A hand-aimed camera needs a foot on the top deck of a small indoor robot. Datum: the camera's pan axis at the deck's upper surface, front toward -y.

The deck is 2 mm thick and its front edge is at y = -22. Three 2.2 mm tapping screws, 9.5 mm long, come up through it at (0, -17) and (±10.5, 6.5). A soft pad 3 mm thick covers the deck under the foot.

The camera's fork rests on the foot at z = 10. Its 5 mm stem passes down and ends at z = 6.3, carrying a 10 mm washer and a screw head that reach down to z = 3.7. A wave washer 0.5 mm high as fitted presses upward on the foot with 18 N. Under the fork a 60° lug, radius 5.6 and 1.8 mm deep, points forward; it must stop the pan at 90° each way. The camera's tilt axis is 17.5 mm above the deck, and the flat underside of its head 12.5 mm from that axis; tilted 50° down, the head must stop on the foot's upper front edge. A hand may push 10 N at 76 mm above the deck. 2,000 a year.

The foot must hold the fork at 10 mm and leave room beneath for the stem's washers and screw. That makes it a bridge: a hollow block in front, a leg behind, and an open channel between. It is 30 mm wide and 34 mm long, in ABS, with a core that forms channel and pocket in one pull.

The fork's lug runs in a recess of 240°, which leaves it 180° of travel. The recess is 2 mm deep, the whole thickness of the top, so a 15 mm boss adds 1.2 mm below it. The boss's underside, at 6.8 mm, is also the wave washer's seat.

The pad is soft, so a push tips the foot on its screw bosses. Straight back, 10 N at 76 mm tries to lift the front screw, 23.5 mm ahead of the rear two, with about 32 N. Aslant, it tries to lift one rear screw, 19 mm from the line through the other two, with about 40 N. Three bosses stand on the deck itself, through the pad, so the screws pull against something hard and grip over 7.5 mm. A 2 mm lip hooks over the deck's front edge and squares the foot to it.

The upper front edge is rounded to 2.5 mm, because a sharp one would stop the head at about 47°. The rounding's centre lies 21.4 mm ahead of the tilt axis and 10 mm below it. With the camera facing ahead and 50° down, the edge therefore reaches 21.4 × sin 50° - 10 × cos 50° + 2.5 = 12.5 mm from the axis toward the head's underside, and meets it there.

CAD program (OpenSCAD, mm):

```openscad
// Camera clip. z = 0 is the camera's tilt axis, 17.5 mm above the deck's upper surface.

$fn = 96;
eps = 0.01;

TAPPING_PILOT = 1.75;
DRAFT = 1;
SHEET = 2;
FLANGE_Z = 120;
DECK_Z = FLANGE_Z + SHEET;
LOWER_STANDOFF_L = 35;
UPPER_STANDOFF_LS = [35, 25];
MID_T = 5;
TOP_T = 2;
MID_UNDER = DECK_Z + LOWER_STANDOFF_L;
MID_Z = MID_UNDER + MID_T;
TOP_UNDER = MID_Z + UPPER_STANDOFF_LS[0] + UPPER_STANDOFF_LS[1];
TOP_Z = TOP_UNDER + TOP_T;
CAMERA_AT = [0, 42, 241.5];
CLIP_W = 30;
CLIP_Y = [-24, 10];
CLIP_TOP = -7.5;
CLIP_WALL = 2;
CLIP_LIP = 11.5;
CLIP_BLOCK = 14;
CLIP_PAD_T = 3;
CLIP_LEG = 3.5;
CLIP_LIP_R = 3;
CLIP_SCREWS = [[0, -17], [10.5, 6.5], [-10.5, 6.5]];
CLIP_BOSS_D = 5;
FORK_STEM = 5.2;
PAN_RANGE = 90;
PAN_LUG_R = 5.6;
PAN_LUG_ANGLE = 60;
PAN_LUG_H = 1.8;
PAN_PLAY = 0.2;
PAN_BOSS = [15, 1.2];

front = CLIP_Y[0];
rear = CLIP_Y[1];
ceiling = CLIP_TOP - CLIP_WALL;
deck = TOP_Z - CAMERA_AT[2];
hem = CLIP_TOP - CLIP_LIP;
sole = deck + CLIP_PAD_T;


// The points of an arc of radius r that rounds corner b between a and c.
function corner_arc(a, b, c, r) =
    let (
        u = (a - b) / norm(a - b),
        v = (c - b) / norm(c - b),
        half = acos(u * v) / 2,
        centre = b + (u + v) / norm(u + v) * r / sin(half),
        start = b + u * r / tan(half) - centre,
        from = atan2(start[1], start[0]),
        sweep = (180 - 2 * half) * (cross(b - a, c - b) > 0 ? 1 : -1),
        steps = ceil($fn * abs(sweep) / 360)
    )
    [for (i = [0 : steps])
        centre + r * [cos(from + sweep * i / steps), sin(from + sweep * i / steps)]];


// A face through corners [u, v] or [u, v, radius].
module rounded_outline(corners) {
    n = len(corners);
    points = [for (c = corners) [c[0], c[1]]];
    polygon([for (i = [0 : n - 1])
        each len(corners[i]) > 2
            ? corner_arc(points[(i + n - 1) % n], points[i], points[(i + 1) % n], corners[i][2])
            : [points[i]]]);
}


// An upright cylinder from z[0] to z[1]; with draft it narrows toward z[1].
module rod(d, z, at = [0, 0], draft = 0) {
    length = abs(z[1] - z[0]);
    translate([at[0], at[1], z[0]])
        mirror([0, 0, z[1] < z[0] ? 1 : 0])
            cylinder(h = length, r1 = d / 2, r2 = d / 2 - length * tan(draft));
}


// A sector under the fork's sole, symmetric about -y.
module pan_sector(radius, angle, depth) {
    translate([0, 0, CLIP_TOP - depth])
        rotate([0, 0, -90 - angle / 2])
            rotate_extrude(angle = angle)
                square([radius, depth + eps]);
}


// The drafted block, with its upper edges and the corners of its lip rounded.
module clip_body() {
    inset = CLIP_LIP * tan(0.6);
    intersection() {
        rotate([90, 0, 90])
            linear_extrude(CLIP_W + 2, center = true)
                rounded_outline([[front, hem], [rear, hem],
                                 [rear - inset, CLIP_TOP, 2.5], [front + inset, CLIP_TOP, 2.5]]);
        translate([0, rear + 1, 0])
            rotate([90, 0, 0])
                linear_extrude(rear - front + 2)
                    intersection() {
                        polygon([[-CLIP_W / 2, hem], [CLIP_W / 2, hem],
                                 [CLIP_W / 2 - inset, CLIP_TOP], [-CLIP_W / 2 + inset, CLIP_TOP]]);
                        rounded_outline([[-CLIP_W / 2, hem, CLIP_LIP_R], [CLIP_W / 2, hem, CLIP_LIP_R],
                                         [CLIP_W / 2, CLIP_TOP], [-CLIP_W / 2, CLIP_TOP]]);
                    }
    }
}


// The channel under the clip and the pocket in its front block.
module clip_hollow() {
    difference() {
        union() {
            rotate([90, 0, 90])
                linear_extrude(CLIP_W + 2, center = true)
                    rounded_outline([[front + CLIP_WALL - 0.05, hem - eps], [front + CLIP_WALL, sole],
                                     [front + CLIP_BLOCK, sole], [front + CLIP_BLOCK + 0.2, ceiling, 0.8],
                                     [rear - CLIP_LEG - 0.3, ceiling, 0.8], [rear - CLIP_LEG, sole],
                                     [rear + 1, sole], [rear + 1, hem - eps]]);
            hull()
                for (x = [-1, 1], y = [-1, 1])
                    rod(2, [sole - eps, ceiling],
                        [x * (CLIP_W / 2 - CLIP_WALL - 1),
                         front + CLIP_BLOCK / 2 + 0.1 + y * (CLIP_BLOCK / 2 - CLIP_WALL - 1)], DRAFT);
        }
        rod(PAN_BOSS[0], [ceiling + eps, ceiling - PAN_BOSS[1]], draft = DRAFT);
        for (at = CLIP_SCREWS)  // bosses that stand on the deck through the pad
            rod(CLIP_BOSS_D, [ceiling + eps, deck], at, DRAFT);
    }
    for (at = CLIP_SCREWS)
        rod(TAPPING_PILOT + 0.05, [deck - eps, ceiling], at, 0.6);
}


difference() {
    clip_body();
    clip_hollow();
    pan_sector(PAN_LUG_R + PAN_PLAY, PAN_LUG_ANGLE + 2 * PAN_RANGE, PAN_LUG_H + PAN_PLAY);  // for the fork's lug
    rod(FORK_STEM, [hem, CLIP_TOP + 1]);
}
```
